In the swing joint of a large robot, a 36 mm cable trunk passes down through a greased gear, and a tube has to keep the two apart. The tube turns with the upper body, up to 185° either way at 100°/s. Measured down from the upper body's flat deck, it passes a 95 mm bore in that deck, then a gear with a 99 mm bore between 48 and 186 mm. Its lower end runs in a rubber lip seal for a 95 mm shaft, which sits from 224 to 236 mm in a fixed floor with a 104 mm hole. The trunk twists and sways, so it wants at least 80 mm of clear bore and no sharp edges. The only load is the cables' rubbing. Yearly need: 300.

Seal and deck both set the outside at 95 mm, so the tube is turned to 94.94 and slips into the deck bore with 0.06 of play. An 84 mm bore leaves a wall of about 5.5 mm, enough for a piece that carries only cables, and 4 mm more room than the trunk asks for.

C45 from thick-walled tube saves boring out a solid bar. The lip slides at only 0.08 m/s (95 mm at 17 rpm), so the surface is left unhardened.

The tube reaches 242 mm below the deck, 6 mm past the seal. Its end has to open the lip as the tube goes in from above, so it tapers to 90 mm over the last 5 mm, at 26°, and the edge where the taper starts is rounded. A 1 mm chamfer would bring the end down only to 92.9 mm at 45°, where a seal for a 95 mm shaft wants about 90 mm and a slope of 30° or less, so the lip could fold or tear and let grease down to the cables. The taper also sets the bore: 84 mm leaves 3 mm of metal at the end, enough for the 2 mm chamfer inside, where 88 mm would leave only 1. On top, a flange 134 across and 8 thick rests on the deck with four M6 screws, so the sleeve can be drawn upward. The bore is chamfered 4 mm at the top and 2 mm below, where the trunk bends over the edge.

The model, in CadQuery:

```python
"""Cable sleeve."""

import cadquery as cq

PILOT_PLAY = 0.06
SLEEVE_SEAL = (95, 125, 12)
SLEEVE_D, SLEEVE_BORE, SLEEVE_LENGTH, SLEEVE_FLANGE = SLEEVE_SEAL[0], 84, 242, 8
SLEEVE_TAPER = (90, 5)  # it opens the seal's lip: across the end, long
SLEEVE_SECTION = [(SLEEVE_BORE / 2, -SLEEVE_LENGTH), (SLEEVE_TAPER[0] / 2, -SLEEVE_LENGTH),
                  ((SLEEVE_D - PILOT_PLAY) / 2, SLEEVE_TAPER[1] - SLEEVE_LENGTH), ((SLEEVE_D - PILOT_PLAY) / 2, 0),
                  (67, 0), (67, SLEEVE_FLANGE), (SLEEVE_BORE / 2, SLEEVE_FLANGE)]

part = cq.Workplane("XZ").polyline(SLEEVE_SECTION).close().revolve(360, (0, 0, 0), (0, 1, 0))

# Taper shoulder
part = (
    part.edges("%CIRCLE")
    .filter(lambda e: abs(e.Center().z - (SLEEVE_TAPER[1] - SLEEVE_LENGTH)) < 0.01)
    .fillet(1)
)

# Flange rim and both ends of the bore
part = part.edges(cq.selectors.RadiusNthSelector(-1)).chamfer(0.5)
part = part.faces("<Z").edges(cq.selectors.RadiusNthSelector(0)).chamfer(2)
part = part.faces(">Z").edges(cq.selectors.RadiusNthSelector(0)).chamfer(4)

# Flange screws
part = (
    part.faces(">Z")
    .workplane(origin=(0, 0, SLEEVE_FLANGE))
    .polarArray(58, 15, 360, 4)
    .hole(6.6, SLEEVE_FLANGE + 1)
)

result = part
```
